This shaft joins a motor's rotor to the propeller of an underwater thruster, through two rubber lip seals with seawater at 5 bar outside. Measured from the seat of the M4 propeller nut, a 2.5 mm cross pin lies at 18.3 mm, the seals for a 6 mm shaft from 24.3 to 35.8 mm, a 6 mm bore thrust bearing from 39.3 to 45.3 mm, a 50 mm long rotor with an 8 mm bore and a 2 mm key from 77.3 mm, and a rear 6 mm bore bearing from 131.8 to 137.8 mm. It turns at 3,600 rpm with up to 1.3 N m and 92 N of thrust; the rotor must draw off for service. Build 1,000 a year.

Seawater at one end calls for 316, but seal lips would wear it. The track is therefore ground to 5.94 mm and hard chromed by 20 µm to 5.98 mm. That is still below 6 mm, so the front bearing slides over it to its 6.005 mm press seat.

The bearing sits between an 8.5 mm shoulder and a circlip, which takes the thrust ahead: 92 N on 2.2 mm² of groove wall is 42 MPa. Between bearing and rotor the shaft is 10 mm thick, and its end is the rotor's stop. The rotor's seat is 7.98 mm, a slip fit, with a key and a circlip but no glue, so it draws off.

The pin is pressed into a 2.48 mm hole, chamfered so that it does not cut the lips on the way through. Torsion there is about 49 MPa nominal at peak.

The model, in build123d:

```python
"""Shaft. The threaded tip is x = 0."""

import math
from collections import namedtuple
from build123d import *

edge_break = 0.2
lead_in, small_lead_in = 0.5, 0.3
Thread = namedtuple("Thread", "d pitch")
bearing_w = 6
front_bearing_x, rear_bearing_x = 51, 143.5
keeper_x = front_bearing_x + bearing_w
stack_x, stack_l = 89, 50
stack_end_x = stack_x + stack_l
rotor_bore = 8
shaft_x, shaft_d = 5.7, 10
nut_thread, nut_relief_w = Thread(4, 0.7), 1.1
nut_x, nut_seat_d, track_lead_l = 11.7, 5.4, 0.8  # the cone nut locks on this shoulder, so its pull never reaches the hub or the pin
track_d = 5.94
journal_d, rotor_seat_d = 6.005, 7.98  # k5, and a slip fit
abutment_d, abutment_l = 8.5, 1.5
shaft_end_x = rear_bearing_x + bearing_w
front_clip_groove_d = 5.7
front_clip_groove_w = 0.8
rotor_clip_groove_d = 7.6
rotor_clip_groove_w = 0.9
key_x, key_l, key_w, keyway_depth = 130, 12, 2, 1.2  # DIN 6885 A, 2 x 2 x 12
pin_x = 30
pin_d = 2.5
pin_hole_d = 2.48
P = namedtuple("P", "x d chamfer arc", defaults=(0, 0))


def chamfered(corners):
    """The outline with each chamfer as two plain corners."""
    out = []
    for k, p in enumerate(corners):
        if not p.chamfer:
            out.append(p)
            continue
        for q in (corners[k - 1], corners[(k + 1) % len(corners)]):
            share = p.chamfer / math.hypot(q.x - p.x, (q.d - p.d) / 2)
            out.append(P(p.x + share * (q.x - p.x), p.d + share * (q.d - p.d)))
    return out


def half_section(corners, datum=0, plane=Plane.XY):
    """The sketch of a turned piece, with the station `datum` at its origin."""
    points = chamfered(corners)
    with BuildSketch(plane) as sketch:
        with BuildLine():
            for a, b in zip(points, points[1:] + points[:1]):
                ends = (a.x - datum, a.d / 2), (b.x - datum, b.d / 2)
                if b.arc:
                    RadiusArc(*ends, b.arc if b.x > a.x else -b.arc)
                else:
                    Line(*ends)
        make_face()
    return sketch.sketch


def ring_section(x, width, outer_d, inner_d, datum=0, plane=Plane.XY):
    """The sketch of a plain ring or groove."""
    return half_section([P(x, inner_d), P(x, outer_d), P(x + width, outer_d), P(x + width, inner_d)], datum, plane)


def relief_d(thread):
    return round(thread.d - 1.5 * thread.pitch, 1)


def radial(angle, x, r):
    """A place at radius r from the axis, its z pointing outward."""
    return Rot(angle, 0, 0) * Pos(x, 0, r)


SHAFT_FRONT = [
    P(shaft_x, 0), P(shaft_x, nut_thread.d, lead_in), P(nut_x, nut_thread.d), P(nut_x, nut_seat_d), P(nut_x + track_lead_l, track_d),
    P(front_bearing_x, track_d), P(front_bearing_x, journal_d), P(keeper_x, journal_d),
    P(keeper_x, abutment_d), P(keeper_x + abutment_l, abutment_d), P(keeper_x + abutment_l, shaft_d, lead_in),
]
SHAFT_REAR = [
    P(stack_x, shaft_d, edge_break), P(stack_x, rotor_seat_d), P(rear_bearing_x, rotor_seat_d, 0.3),
    P(rear_bearing_x, journal_d), P(shaft_end_x, journal_d, lead_in), P(shaft_end_x, 0),
]
SHAFT_GROOVES = [
    (nut_x - nut_relief_w, nut_relief_w, shaft_d, relief_d(nut_thread)),
    (front_bearing_x - front_clip_groove_w, front_clip_groove_w, shaft_d, front_clip_groove_d),
    (stack_end_x, rotor_clip_groove_w, shaft_d, rotor_clip_groove_d),
]

with BuildPart() as shaft:
    revolve(half_section(SHAFT_FRONT + SHAFT_REAR, shaft_x), Axis.X)
    for groove in SHAFT_GROOVES:
        revolve(ring_section(*groove, shaft_x), Axis.X, mode=Mode.SUBTRACT)
    with Locations(*[radial(a, pin_x - shaft_x, track_d / 2) for a in (0, 180)]):  # chamfered, to pass the seals' lips
        CounterSinkHole(pin_hole_d / 2, pin_d / 2 + small_lead_in, counter_sink_angle=90)
    with BuildSketch(Plane.XY.offset(rotor_bore / 2 - keyway_depth)), Locations((key_x - shaft_x, 0)):
        SlotOverall(key_l, key_w)
    extrude(amount=key_w, mode=Mode.SUBTRACT)

result = shaft.part
```
